To measure its height, an indoor quadcopter turns a few beams of its laser scanner down to the floor with a glass mirror, 20 x 12 x 1 mm, set at 45° in the scan plane, which lies 35 mm below the flat top of the scanner's 52 mm wide cap. The way down is free of decks and leads from 60 mm outward on one side of the scanner's axis, and no more than 10° of the scan may be lost. The same part carries a compass of 24 x 14 x 8 mm at least 25 mm above the cap, away from the scanner's motor; the cap can't be drilled, and five parts a year are wanted.

Since the cap can't be drilled, the part stands on a 26 mm disc held by double-sided tape. An arm 8 mm wide and 2.5 mm thick runs out above the scan plane, where it hides no beams, and a 12 mm wide drop at its end carries the mirror's sloping seat.

The mirror is centred 88 mm out. At 45° it covers 81 to 95 mm, so the beams going down keep 21 mm outside the 60 mm limit. At that distance 12 mm hides 2 × atan(6 / 88), about 8°.

A 6 mm mast lifts the compass 29 mm above the cap, on an 18 x 10 mm table. Loads are a few grams, so stiffness and accurate angles matter more than strength. Printing in PA12 forms seat, arm and mast in one piece, with no angle between them left to set by hand. The round disc doesn't fix the arm's heading on the cap, and the compass turns with it, so the arm is squared to the cap's straight side before the tape is pressed down.

The part in build123d (millimetres):

```python
"""Mirror arm. Stuck on the scanner's cap at z = 0; it carries the floor mirror and the compass."""

from build123d import *

UP = (Align.CENTER, Align.CENTER, Align.MIN)
DOWN = (Align.CENTER, Align.CENTER, Align.MAX)
SCANNER_H = 87
BEAM_Z = 52
MIRROR_X, MIRROR_L, MIRROR_W, MIRROR_T = -88, 20, 12, 1  # turns a few beams to the floor
MAST_H = 29
COMPASS = (24, 14, 8)

seat = Pos(MIRROR_X, 0, BEAM_Z - SCANNER_H) * Rot(0, -45, 0)
with BuildPart() as arm:
    with BuildSketch():
        Circle(13)
        Rectangle(-MIRROR_X + 3, 8, align=(Align.MAX, Align.CENTER))
    extrude(amount=2.5)
    with Locations((MIRROR_X - 1.5, 0, 0)):
        Box(3, MIRROR_W, SCANNER_H - BEAM_Z - 2.5, align=DOWN)
        Box(3, MIRROR_W, 2.5, align=UP)
    with Locations(seat), Locations((0, 0, MIRROR_T)):
        Box(MIRROR_L, MIRROR_W, 2.5, align=UP)
    Cylinder(3, MAST_H, align=UP)
    with Locations((0, 0, MAST_H)):
        Box(COMPASS[0] - 6, COMPASS[1] - 4, 1.5, align=DOWN)

result = arm.part
```
